- Shuts two batteries into the rear of a drone's cage; opened in gloves, with nothing loose.
- Datum: cage centre line; y aft, x to the right as seen from in front of the nose, z from the cage's top.
- Hinge on the left: pin at x = -69, its leaf on the gate's outer face at y = 113, M3 screws at x = -61.5, z = -33 and -59.
- Lock on the right: the cage has a 4.4 mm hole in a face at x = 73.5, at y = 95, z = -46. An index plunger fits it: M8 x 1, 15 mm of thread, 4 mm pin and travel.
- Battery ends stand at y = 104.5. An 8 mm foam pad between them and the gate is to be squeezed by about a third.
- Keep clear: leads above z = -28 for |x| under 43, handles below z = -66 for |x| under 54.
- Batteries push back with up to 100 N.
- 150 a year.

A single bar between leads and handles does the job. It is 24 mm high and centred at z = -46, which leaves 6 mm under the leads and 8 over the handles. Towards the hinge it widens to 40 mm to take both screws, and there it only just clears the handle's end.

It is 3 mm 5052-H32, which bends without cracking. Even if all 100 N pressed at mid-span, the moment is 100 × 143 / 4 = 3.6 N m. Over a 36 mm³ section that is 99 MPa, about half of yield.

The inner face comes to y = 110, so the pad is squeezed from 8 to 5.5 mm.

At the right the bar turns forward round a 4 mm inside radius and runs along the cage's side. This tongue carries the plunger in an 8.2 mm hole, square to the cage's hole, so the batteries' push loads the pin in shear and can't drive it out.

Laser cutting and one bend make the whole piece. Press nuts in 4.2 mm holes take the hinge screws.

The part in CadQuery (millimetres):

```python
"""Cage gate. The batteries' leads pass over it, and their handles under it"""

import cadquery as cq


def both_sides(points):
    return [(x, s * y) for x, y in points for s in (1, -1)]


CAGE_HALF = 69
CAGE_Y = (-95, 107)
CAGE_T = 1.5
CAGE_BEND = 1.5
CAGE_REAR = CAGE_Y[1] + CAGE_BEND + CAGE_T
CLINCH = {3: (4.2, 6.3, 1.5), 4: (5.4, 7.9, 2)}  # shank, body, height
GATE_H = 24
GATE_T = 3
GATE_Z = -46
GATE_BEND = 4
HINGE_L = 40
HINGE_W = 25
HINGE_KNUCKLE = 4.2
HINGE_HOLES = both_sides([(7.5, 13)])
HINGE_X = -CAGE_HALF
GATE_FACE = CAGE_REAR + GATE_T
LATCH_THREAD = 15
LATCH_Y = 95
LATCH_SEAT = 8.2
KEEPER_X = CAGE_HALF + 2 * CAGE_BEND + CAGE_T
TONGUE_X, TONGUE_END = KEEPER_X + 0.5 + LATCH_THREAD, LATCH_Y - 10  # the gate's bent end, which carries the plunger


def about_x(half):
    return half + [(x, -y) for x, y in reversed(half)]


GATE_ROOT = HINGE_X + HINGE_KNUCKLE / 2

inner, start = TONGUE_X - GATE_T, TONGUE_X - 3 * GATE_BEND

# The bar, wider under the hinge
wide = HINGE_X + HINGE_W / 2 + 2
half = [(start, GATE_H / 2), (wide + (HINGE_L - GATE_H) / 2, GATE_H / 2), (wide, HINGE_L / 2), (GATE_ROOT, HINGE_L / 2)]
bar = (
    cq.Workplane("XZ", origin=(0, GATE_FACE, GATE_Z))
    .polyline(about_x(half))
    .close()
    .extrude(GATE_T)
    .edges("|Y").edges(">>X[2]").fillet(5)
    .edges("|Y").edges(">>X[1]").fillet(3)
    .edges("|Y").edges("<X").fillet(1)
)
hinge_screws = (
    cq.Workplane("XZ", origin=(HINGE_X, GATE_FACE, GATE_Z))
    .pushPoints(HINGE_HOLES)
    .circle(CLINCH[3][0] / 2)
    .extrude(GATE_T)
)

tongue = (
    cq.Workplane("XY", origin=(0, 0, GATE_Z - GATE_H / 2))
    .polyline([(start, GATE_FACE), (TONGUE_X, GATE_FACE), (TONGUE_X, TONGUE_END), (inner, TONGUE_END), (inner, CAGE_REAR), (start, CAGE_REAR)])
    .close()
    .extrude(GATE_H)
    .edges("|Z").edges(">X and >Y").fillet(GATE_BEND + GATE_T)
    .edges("|Z").edges(cq.selectors.NearestToPointSelector((inner, CAGE_REAR, GATE_Z))).fillet(GATE_BEND)
)
latch_seat = (
    cq.Workplane("YZ", origin=(TONGUE_X, LATCH_Y, GATE_Z))
    .circle(LATCH_SEAT / 2)
    .extrude(-GATE_T)
)

gate = bar.cut(hinge_screws).union(tongue).cut(latch_seat)

result = gate
```
